- Needed: 1,134,000 a year, 189 for each servo motor. With one end sheet behind them, which is pierced to take the last pegs, they form a rotor core 95 mm long that carries the magnets and takes their torque to the shaft.
- Datum: the shaft's axis. The shaft is 40.04 mm in diameter, with a keyway 8 mm wide and 3 mm deep at the top.
- Magnets: six poles, centred every 60° from the side (+x), each 50° wide. They are glued on, with an inner radius of 41.5 mm.
- Flux: 2.97 mWb a pole.
- 48 N m peak, reversing; 3,640 rpm.
- The core goes on the warm way and must not creep. A light rotor is welcome, as the robot's arm starts and stops all the time.

The count settles the process: a progressive die, in M400-50A of 0.5 mm. The die also stacks the sheets. Six half-sheared pegs of 3 mm lock each one into the next, so the core leaves the press as a pack.

A 40.00 mm bore gives 0.04 mm of shrink on the shaft, and the die has to hold it within 0.01 mm. A nose 7.96 mm wide reaches 2.7 mm into the keyway and backs the fit if heat loosens it.

Six 13 mm holes on a 30 mm radius take out 19 % of the sheet. They lie under the middle of the poles, where the flux divides to both sides and little of it runs round the core. Between the poles the full 21.5 mm of depth remains, and half a pole's flux makes only 1.49 mWb / (21.5 x 95 mm²) = 0.7 T. The pegs sit there, midway between the holes.

The part in build123d (millimetres):

```python
"""Rotor lamination."""

from math import cos, radians, sin
from build123d import *

SHEET = 0.5
LOCK_D, LOCK_H, LOCK_OVER = 3, 0.3, 0.02  # half-sheared pegs, by which the die locks each sheet into the next
POLES = 6
CORE_R = 41.5
CORE_SEAT_D = 40
CORE_KEY_W, CORE_KEY_DEPTH = 8, 3
CORE_HOLE_D, CORE_HOLE_R = 13, 30  # the pegs lie between these holes
UP = (Align.CENTER, Align.CENTER, Align.MIN)


def polar(r, angle):
    return r * cos(radians(angle)), r * sin(radians(angle))


ROTOR_PEGS = [polar(CORE_HOLE_R, (k + 0.5) * 360 / POLES) for k in range(POLES)]


def rotor_section():
    with BuildSketch() as section:
        Circle(CORE_R)
        Circle(CORE_SEAT_D / 2, mode=Mode.SUBTRACT)
        with Locations((0, CORE_SEAT_D / 2)):
            RectangleRounded(CORE_KEY_W - 0.04, 2 * (CORE_KEY_DEPTH - 0.3), 0.5)
        with PolarLocations(CORE_HOLE_R, POLES):
            Circle(CORE_HOLE_D / 2, mode=Mode.SUBTRACT)
    return section.face()


section = rotor_section()
pegs = ROTOR_PEGS
last = False

with BuildPart() as sheet:
    extrude(section, amount=SHEET, dir=(0, 0, 1))
    with Locations(*pegs):
        Cylinder(LOCK_D / 2, SHEET if last else LOCK_H, align=UP, mode=Mode.SUBTRACT)
        if not last:
            with Locations((0, 0, SHEET)):
                Cylinder((LOCK_D + LOCK_OVER) / 2, LOCK_H, align=UP)

result = sheet.part
```
